- Covers the motor at the foot of a robot's shoulder, between two cast cheeks 96 mm apart.
- Datum: the shoulder joint's axis and the middle plane between the cheeks.
- The motor lies parallel to that axis, 128.8 mm below it. Its body needs 43.5 mm of radius and ends 7 mm right of the middle; its encoder, 48 mm across, ends at 31 mm right.
- The upper arm turns above: a drum of 80 mm radius, but of 96 mm from 26 to 46 mm right of the middle. As the arm leans back, a cast edge of 81.5 mm radius passes over the motor.
- It covers the opening from 50 mm behind the axis to 15 mm ahead; a separate lid closes the rest. Behind the opening, the casting's top slopes up to 135 mm below the axis, and the hood runs on flush from there.
- Two M4 screws come through the right cheek, 12 mm behind and 6 mm ahead of the axis, 123 and 114 mm below it.
- Hand knocks, dust; 500 a year.

The moving arm leaves little height, so the hood follows the motor in two steps. Over the body runs an arch of 46.5 mm radius: 44.5 inside against the motor's 43.5, and 128.8 − 46.5 = 82.3 mm below the joint. That clears the 80 mm drum by 2.3 mm, but the arm's cast edge by only 82.3 − 81.5 = 0.8 mm, so the edge must be dressed wherever it stands proud. Under the larger drum that arch would strike, so it ends 24 mm right of the middle. A nose of 28 mm radius carries on over the encoder and stays 101 mm below the joint.

A sloping apron joins the arches to the edges of the opening. The hood is cut off at 15 mm ahead, where the lid begins.

It is moulded in ABS with 2 mm walls and 1° of draft. Two bosses, 10 mm across and 9 mm long, take heat-set M4 inserts, since threads in ABS would wear as the hood comes off for service. Their holes are 5.6 mm across, since 5 mm would be 0.6 mm too tight for a usual M4 insert; this still leaves (10 − 5.6) / 2 = 2.2 mm of wall. The bosses lie across the mould's opening direction, so the tool needs one slide.

The model, in CadQuery:

```python
"""J2 hood. Closes the hatch over the J2 motor."""

import math
import cadquery as cq

DRAFT = 1  # of the moulded covers, in degrees


def belt_centres(pitch, teeth, wheel, pinion):
    """The distance between the shafts of a belt stage."""
    r1, r2 = (n * pitch / math.tau for n in (wheel, pinion))
    slant = 0
    for _ in range(8):
        run = (teeth * pitch - r1 * (math.pi + 2 * slant) - r2 * (math.pi - 2 * slant)) / 2
        slant = math.atan2(r1 - r2, run)
    return run / math.cos(slant)


J2_CENTRES = belt_centres(5, 91, 50, 28)
EAR_IN = 48
SKIRT_TOP = [(-112, -166), (-85, -151), (-50, -135), (10, -105), (50, -112), (65, -119), (112, -150)]
HATCH, HOOD_R, HOOD_END, HOOD_NOSE, HOOD_SEAM, HOOD_WALL = (-51, 72), 46.5, -24, (28, -35), 15, 2  # the nose covers the encoder: its radius and its end
HOOD_EDGE = [(HATCH[0] + 1, -137.5), (-36, -132), (HOOD_SEAM, -129)]  # the hood's lower edge, from the back to the lid
HOOD_BOSS = (10, 9)
INSERT_HOLE = 5.6  # for a heat-set M4 insert
S_HOOD = [(-12, -123), (6, -114), (24, -114), (42, -118)]


def side_view(y):
    """A workplane in x and z; a negative extrusion runs toward +y."""
    return cq.Workplane("XZ", origin=(0, y, 0))


def drafted_block(y, z, far):
    """A block from a drafted face through (y, z) to the plane y = far."""
    slope = math.tan(math.radians(DRAFT))
    low, high = -200, 0
    return (
        cq.Workplane("YZ")
        .polyline([(y + (low - z) * slope, low), (far, low), (far, high), (y + (high - z) * slope, high)])
        .close()
        .extrude(150, both=True)
    )


def arch(r, wall, face, end, axis):
    """A round top on legs that spread a little, with a drafted front."""
    inner = r - wall
    foot = inner * math.cos(math.radians(2 * DRAFT)), inner * math.sin(math.radians(2 * DRAFT))
    return (
        cq.Workplane("XZ", origin=(0, face - 2, axis))
        .moveTo(*foot)
        .threePointArc((0, inner), (-foot[0], foot[1]))
        .lineTo(-inner - 2, -r)
        .lineTo(inner + 2, -r)
        .close()
        .extrude(-(end - face + 2))
        .intersect(drafted_block(face + wall, axis, end + 2))
    )


def hood_body(wall):
    """An apron flush with the casting behind the opening, an arch over the motor and one over its encoder; with wall, the room inside."""
    axis, end = -J2_CENTRES, EAR_IN + 10
    skirt = [(x, z - wall * 1.1) for x, z in SKIRT_TOP] + [(SKIRT_TOP[-1][0], -180), (SKIRT_TOP[0][0], -180)]
    body = side_view(-EAR_IN).polyline(skirt).close().extrude(-(end + EAR_IN))
    if wall:
        body = body.intersect(drafted_block(wall - EAR_IN, axis, end + 2))
    for r, face in ((HOOD_R, HOOD_END), HOOD_NOSE):
        body = body.union(arch(r, wall, face, end, axis))
    return body


def teardrop_boss(x, z, r, tip, rise, length):
    """Two arcs, about the screw and about a point above it, and the lines between; the end is drafted."""
    c = (r - tip) / rise
    s = math.sqrt(1 - c**2)
    return (
        cq.Workplane("XZ", origin=(x, -EAR_IN, z))
        .moveTo(r * s, rise - r * c)
        .threePointArc((0, rise + r), (-r * s, rise - r * c))
        .lineTo(-tip * s, -tip * c)
        .threePointArc((0, -tip), (tip * s, -tip * c))
        .close()
        .extrude(-(length + 2))
        .intersect(drafted_block(length - EAR_IN, z, -EAR_IN - 12))
    )


spots = S_HOOD[:2]
d, length = HOOD_BOSS

room = hood_body(HOOD_WALL)
for x, z in spots:  # each boss runs up into the apron
    room = room.cut(teardrop_boss(x, z, d / 2 + 0.5, d / 2, 20, length))

x0, x1 = HOOD_EDGE[0][0], HOOD_EDGE[-1][0]
y0, y1 = -EAR_IN - 10, EAR_IN - 0.5
bottom = HOOD_EDGE[0][1] - 1
plan = (
    cq.Workplane("XY", origin=(0, 0, bottom))
    .moveTo((x0 + x1) / 2, (y0 + y1) / 2)
    .rect(x1 - x0, y1 - y0)
    .extrude(-80 - bottom, taper=DRAFT)
)
above_edge = side_view(0).polyline(HOOD_EDGE + [(x1, 0), (x0, 0)]).close().extrude(EAR_IN + 1, both=True)
insert_holes = side_view(-EAR_IN).pushPoints(spots).circle(INSERT_HOLE / 2).extrude(-(length + 1))

result = hood_body(0).cut(room).intersect(plan).intersect(above_edge).cut(insert_holes)
```
